A 5 kg quadcopter hangs on four propellers, two of each hand. This is the one that turns clockwise seen from above.

- Diameter: 330 mm.
- Lift: 2.5 kg at 8,400 rpm, from a motor that gives 0.55 N m.
- Seat: a flat aluminium face 18 mm across, with twelve radial serrations, grooves 1 mm wide and 0.3 mm deep, that must drive the hub.
- Shaft: 6 mm. Its M6 thread runs from 10.5 to 23 mm above the seat and takes a 1.6 mm washer, 12 mm across, and a 7 mm nut.
- Owners replace propellers often, so all must be alike and affordable.
- 400 a year, plus spares.

Repeatable twisted blades and a steady demand for spares justify a mould. Glass-filled nylon, PA6-GF30, gives the stiffness that thin blades need.

From 66 mm radius outward the blade angle follows a pitch of about 165 mm, falling from 21.5° to 9° at the tip. At 8,400 rpm that is a pitch speed of 23 m/s. Seen from above, the blade is widest, 28 mm, at 66 mm radius and narrows to 10.5 mm. Outside the flare at its root, thickness falls from 4.2 mm to 1.2 mm at the tip, and the edges keep a 0.6 mm land that the plastic can fill.

The hub is 12 mm high, so the nut finds thread below it and still has full engagement. It is 19 mm across, to cover the serrated seat. I core it from below, leaving 2 mm walls and 1.5 mm ribs, because a solid hub would sink as it cools. The hub's sides draft both ways from mid-height. The bore is 6.02 mm for a close fit on the shaft. Moulding holds it only to about ±0.05 mm, so it is moulded at 5.8 mm and reamed to size.

A flat underside would leave the seat's grooves empty, and only the nut's grip would drive the propeller. So the hub has twelve radial ribs under its outer wall, 30° apart, 0.8 mm wide and 0.25 mm high. They enter the grooves with 0.1 mm to spare on each side, and the hub still sits flat.

In a sharp corner between blade and hub, glass-filled nylon would start to crack. At 8,400 rpm a blade of 8.5 g, with its centre of mass 74 mm out, pulls there with about 490 N. So each root flares all round, above and below, over its last 1 to 3 mm, from 4.2 mm thick to 6.3 mm at the hub. The model draws the lines where the flare meets hub and blade without a radius, so the mould must round them to 1 mm.

CAD program (CadQuery, mm):

```python
"""Clockwise propeller."""

import math
import cadquery as cq

PROP_D = 330
HUB_D, HUB_H, HUB_BORE, EDGE_LAND = 19, 12, 6.02, 0.6
BLADE = [(6, 12, 0, 0, 4.2, 6), (11, 12, 0, 2, 4.2, 6), (20, 14.5, -0.5, 19, 3.9, 5.6), (32, 21.5, -1.5, 28, 3.4, 4.8),
         (48, 27, -2.5, 25.5, 3, 4.4), (66, 28, -2.5, 21.5, 2.7, 5), (90, 25.5, -2, 16.5, 2.3, 6.2),
         (118, 21, -1, 12.5, 1.9, 7.8), (142, 16.5, -0.5, 10.5, 1.6, 9.1), (158, 13.5, 0, 9.5, 1.4, 9.9),
         (PROP_D / 2, 10.5, 0, 9, 1.2, 10.2)]
FLARE, FLARE_Z = [(5.5, 7, 5.7), (13, 4, 0.8)], 6.1  # ovals inside the hub and inside the blade: (radius, half width, half height)
RIBS, RIB_R, RIB_L, RIB_W, RIB_H = 12, 8.4, 1.6, 0.8, 0.25  # one for each groove of the motor's seat


def chord_point(station, share, hand):
    """A point on a station's chord, from the leading edge (0) to the trailing edge (1)."""
    radius, width, middle, angle, _, height = station
    across = width * (0.5 - share)
    return cq.Vector(radius, hand * (middle + across), height + across * math.tan(math.radians(angle)))


def blade_section(station, hand):
    """Oval at the root, an aerofoil with a nearly flat underside further out."""
    shares = [0, 0.05, 0.15, 0.3, 0.5, 0.7, 0.87, 1]
    swell = [(station[4] - EDGE_LAND) * s ** 0.7 * (1 - s) / 0.316 for s in shares]
    under = max(0.12, 0.5 - 0.012 * (station[0] - BLADE[0][0]))
    upper, lower = ([chord_point(station, s, hand) + cq.Vector(0, 0, way * (EDGE_LAND / 2 + part * t))
                     for s, t in zip(shares, swell)]
                    for way, part in ((1, 1 - under), (-1, under)))
    return cq.Wire.assembleEdges([cq.Edge.makeSpline(upper), cq.Edge.makeLine(upper[-1], lower[-1]),
                                  cq.Edge.makeSpline(lower[::-1]), cq.Edge.makeLine(lower[0], upper[0])])


def propeller(hand):
    # wraps the root, to open its corner with the hub; the mould must round the lines that are left
    (inner, inner_width, inner_height), (outer, outer_width, outer_height) = FLARE
    flare = (
        cq.Workplane("YZ", origin=(inner, 0, FLARE_Z))
        .ellipse(inner_width, inner_height)
        .workplane(offset=outer - inner)
        .ellipse(outer_width, outer_height)
        .loft(ruled=True)
    )
    blade = cq.Workplane(obj=cq.Solid.makeLoft([blade_section(station, hand) for station in BLADE])).union(flare)

    pocket = (  # cores the hub from below
        cq.Sketch()
        .circle(HUB_D / 2 - 2)
        .circle(HUB_BORE / 2 + 2, mode="s")
        .rect(HUB_D, 1.5, mode="s")
        .rect(1.5, HUB_D, mode="s")
    )

    waist, end = HUB_D / 2, HUB_D / 2 - 0.2
    hub = (
        cq.Workplane("YZ")
        .polyline([(0, 0), (end, 0), (waist, HUB_H / 2), (end + 0.03, HUB_H - 0.8), (end - 0.8, HUB_H), (0, HUB_H)])
        .close()
        .revolve(360, (0, 0), (0, 1))
    )
    ribs = (  # under the outer wall, to drive the hub
        cq.Workplane("XY")
        .polarArray(RIB_R, 0, 360, RIBS)
        .rect(RIB_L, RIB_W)
        .extrude(-RIB_H)
    )
    return (
        hub
        .union(blade)
        .union(blade.rotate((0, 0, 0), (0, 0, 1), 180))
        .cut(cq.Workplane("XY").placeSketch(pocket).extrude(HUB_H - 2.5, taper=1))
        .cut(cq.Workplane("XY").circle(HUB_BORE / 2).extrude(HUB_H))
        .union(ribs)
    )


def make_clockwise_propeller():
    return propeller(-1)


result = make_clockwise_propeller()
```
